- Dark window over the lit eyes of a toy robot. It lies flush with the styled skin of the face.
- Datum: the pen tip on the paper. Sizes are sideways, ahead and up.
- Opening in the face: straight sides that spread from a point 15 mm behind the pen and 45 mm up. In the plane 50 mm ahead they pass through 0/77, 40/95.5, 52/80, 33/49.5 and 0/38 mm (sideways/up), mirrored.
- The face has a nick 4 mm high at the opening's left edge, 64 mm up.
- Two 2.6 mm screws come from behind, 32 mm to each side and 61 mm up. Their clamping plane is 34.8 mm ahead, and they reach 5.2 mm past it.
- A black mask begins 2 mm under the skin.
- Withstands a thumb's push of 20 N and a fall from a table.
- 40,000 a year.

The eyes must shine through and the window must survive a fall, so it is injection moulded in smoked polycarbonate.

The opening widens to the front. The visor's edge follows the same cone, so the rear screws pull it home and a thumb only seats it harder. No glue or clip shows.

The skin is 1.85 mm thick, which leaves a little air before the mask at 2 mm. Two bosses reach back to the clamping plane. They are 5.2 mm across at the tip and thicken toward the skin for draft. Their 2.2 mm pilot holes stop 1.7 mm under the show face, so a screw cannot break through.

A small flat on the left edge, 3.6 mm high, takes the gate. It sits in the face's nick, where its mark is out of the polished surface.

CAD program (FreeCAD, mm):

```python
"""Visor."""

import math
import FreeCAD as App
import Part
from FreeCAD import Vector

WALL = 2
DRAFT = 0.6
FLOOR = 3.5
LEFT = Vector(1, 0, 0)
RIGHT = Vector(-1, 0, 0)
AHEAD = Vector(0, -1, 0)
HULL_MIDDLE = (0, -3)
HULL = [(FLOOR, -47, 59, 50, 0.25, 2.1, 4.3), (5, -50, 62, 53, 0.26, 2.1, 4.3), (16, -54, 66, 53, 0.27, 2.3, 4.3), (35, -57, 72, 53, 0.26, 2.5, 4.9),
        (48, -54, 72, 52, 0.17, 2.6, 6.4), (51, -53, 66, 52, 0.1, 2.7, 7.2), (64, -50, 43, 49, -0.05, 2.7, 7.6), (77, -41, 24, 45, -0.15, 2.4, 7.2),
        (87, -33, 12, 31, -0.2, 2.1, 5), (90, -22, 6, 15, -0.06, 2, 3.2), (91, -7, 2, 4, 0, 2, 2)]
WINDOW_APEX, WINDOW_MIDDLE, WINDOW_Y = (0, 15, 45), 60, -50
WINDOW = [(0, 76.8), (3.5, 78.3), (12, 83.8), (21, 89.3), (30.7, 93.8), (40.3, 95.5), (48, 94), (51.8, 88.3), (52, 80.3), (49.7, 71.5), (45.8, 62.8), (40.3, 55.6), (33, 49.5), (26, 45), (18.5, 41.8), (11.5, 39.7), (0, 38.1)]  # x, z
EYE_Z = 61
EYE_SCREW_X = 32
EYE_BOARD_Y = -33.2
MASK_WALL = 1.6
VISOR_KEY = (38.9, -37.1, 64)
VISOR_BOSS_D = 5.2


def blend(rows, v):
    """The row at v (0 to 1) on the cubic B-spline that the rows steer."""
    spans = len(rows) - 3
    knots = [min(max(k - 3, 0), spans) for k in range(len(rows) + 4)]
    s, k = v * spans, min(int(v * spans), spans - 1)
    near = rows[k:k + 4]
    for level in (1, 2, 3):
        shares = [(s - knots[k + j + level]) / (knots[k + j + 4] - knots[k + j + level]) for j in range(4 - level)]
        near = [[p + (q - p) * t for p, q in zip(a, b)] for a, b, t in zip(near, near[1:], shares)]
    return near[0]


def spot(rows, middle, v, turn):
    """A point of the level section at v: two halves of a superellipse."""
    z, front, rear, half, narrowing, n_front, n_rear = blend(rows, v)
    c, s = math.cos(turn), math.sin(turn)
    end, n, narrowing = (rear, n_rear, narrowing) if s > 0 else (front, n_front, 0)
    r = (abs(c) ** n + abs(s) ** n) ** (-1 / n)
    return Vector(middle[0] + half * c * r * (1 - narrowing * (s * r) ** 2), middle[1] + (end - middle[1]) * abs(s) * r, z)


def spline(points, first, last, knots=None):
    """The cubic spline edge through the points, with end tangents of full given length."""
    if knots is None:  # by chord length
        knots = [0.0]
        for p, q in zip(points, points[1:]):
            knots.append(knots[-1] + p.distanceToPoint(q))
    t = [knots[0]] + knots + [knots[-1]]
    # each pole is d - e * the next pole
    steps = [(points[0] + first * ((knots[1] - knots[0]) / 3), 0.0)]
    for i in range(1, len(points) - 1):
        t0, t1, t2, t3, t4 = t[i - 1:i + 4]
        alpha, beta, gamma = (t2 - t0) / (t3 - t0), (t2 - t1) / (t4 - t1), (t2 - t1) / (t3 - t1)
        before = (1 - gamma) * (1 - alpha)
        here = (1 - gamma) * alpha + gamma * (1 - beta)
        after = gamma * beta
        d, e = steps[-1]
        pivot = here - before * e
        steps.append(((points[i] - d * before) * (1 / pivot), after / pivot))
    poles = [points[-1], points[-1] - last * ((knots[-1] - knots[-2]) / 3)]
    for d, e in reversed(steps):
        poles.append(d - poles[-1] * e)
    poles.append(points[0])
    poles.reverse()
    curve = Part.BSplineCurve()
    curve.buildFromPolesMultsKnots(poles, [4] + [1] * (len(knots) - 2) + [4], knots, False, 3)
    return curve.toShape()


def lofted(rows, middle, depth, rings, steps):
    """The solid whose skin lies depth under that of the rows."""
    sections, at = [], lambda v, turn: spot(rows, middle, min(max(v, 0), 1), turn)
    for i in range(rings + 1):
        v, points = i / rings, []
        for turn in (math.pi * j / steps for j in range(2 * steps)):
            normal = (at(v, turn + 0.001) - at(v, turn - 0.001)).cross(at(v + 0.001, turn) - at(v - 0.001, turn)).normalize()
            points.append(at(v, turn) - normal * depth)
        if i in (0, rings):
            level = blend(rows, v)[0] + depth * (-1 if i else 0.9)
            points = [Vector(p.x, p.y, level) for p in points]
        halves = []
        for half, way in ((points[:steps + 1], 1), (points[steps:] + points[:1], -1)):
            along = Vector(0, way * (half[1] - half[0]).Length, 0)
            halves.append(spline(half, along, along * -1, [float(k) for k in range(steps + 1)]))
        sections.append(Part.Wire(halves))
    return Part.makeLoft(sections, True, False, False, 8)


def hull(depth=0.0):
    return lofted(HULL, HULL_MIDDLE, depth, 28, 28)


def lean(length, angle=DRAFT):
    return length * math.tan(math.radians(angle))


def cone(d0, d1, at, way, length):
    return Part.makeCone(d0 / 2, d1 / 2, length, at, way)


def post(d, tip, way, length):
    """A drafted boss or core pin: d across at its tip, thicker along way."""
    return cone(d, d + 2 * lean(length), tip, way, length)


def pilot(mouth, way, depth, d):
    """The hole for a thread-forming screw, with its lead-in."""
    hole = cone(d + 0.05, d + 0.05 - 2 * lean(depth), mouth, way, depth)
    return hole.fuse(cone(d + 0.6, d - 0.1, mouth, way, 0.35)).removeSplitter()


def both(shape):
    return [shape, shape.mirror(Vector(0, 0, 0), Vector(1, 0, 0))]


def window(size=1.0):
    """The visor's seat: a cone that opens to the front."""
    apex, outlines = Vector(*WINDOW_APEX), []
    half = [Vector(x * size, WINDOW_Y, WINDOW_MIDDLE + (z - WINDOW_MIDDLE) * size) for x, z in WINDOW]
    for share in (0.5, 1.25):
        side = spline([apex + (p - apex) * share for p in half], LEFT, RIGHT)
        outlines.append(Part.Wire(both(side)))
    return Part.makeLoft(outlines, True, True)


def visor_key():
    """A flat on the visor's edge that takes the gate, sunk in the face."""
    x, y, z = VISOR_KEY
    return Part.makeBox(2, 9.5, 3.6, Vector(x - 2, y - 8, z - 1.8))


def visor_boss():
    return post(VISOR_BOSS_D, Vector(EYE_SCREW_X, EYE_BOARD_Y - MASK_WALL, EYE_Z), AHEAD, 16)


def make_visor():
    """The screws from behind draw it into its seat, and the mask against the back of the face."""
    visor = hull().common(window(0.9993))
    visor = visor.fuse(hull(0.05).common(visor_key())).removeSplitter()
    visor = visor.cut(hull(WALL - 0.15).cut(both(visor_boss())))  # bosses
    hole = pilot(Vector(EYE_SCREW_X, EYE_BOARD_Y - MASK_WALL, EYE_Z), AHEAD, 10, 2.2)
    visor = visor.cut(both(hole.common(hull(WALL - 0.3))))
    return visor.removeSplitter()


result = make_visor()
Part.show(result)
```
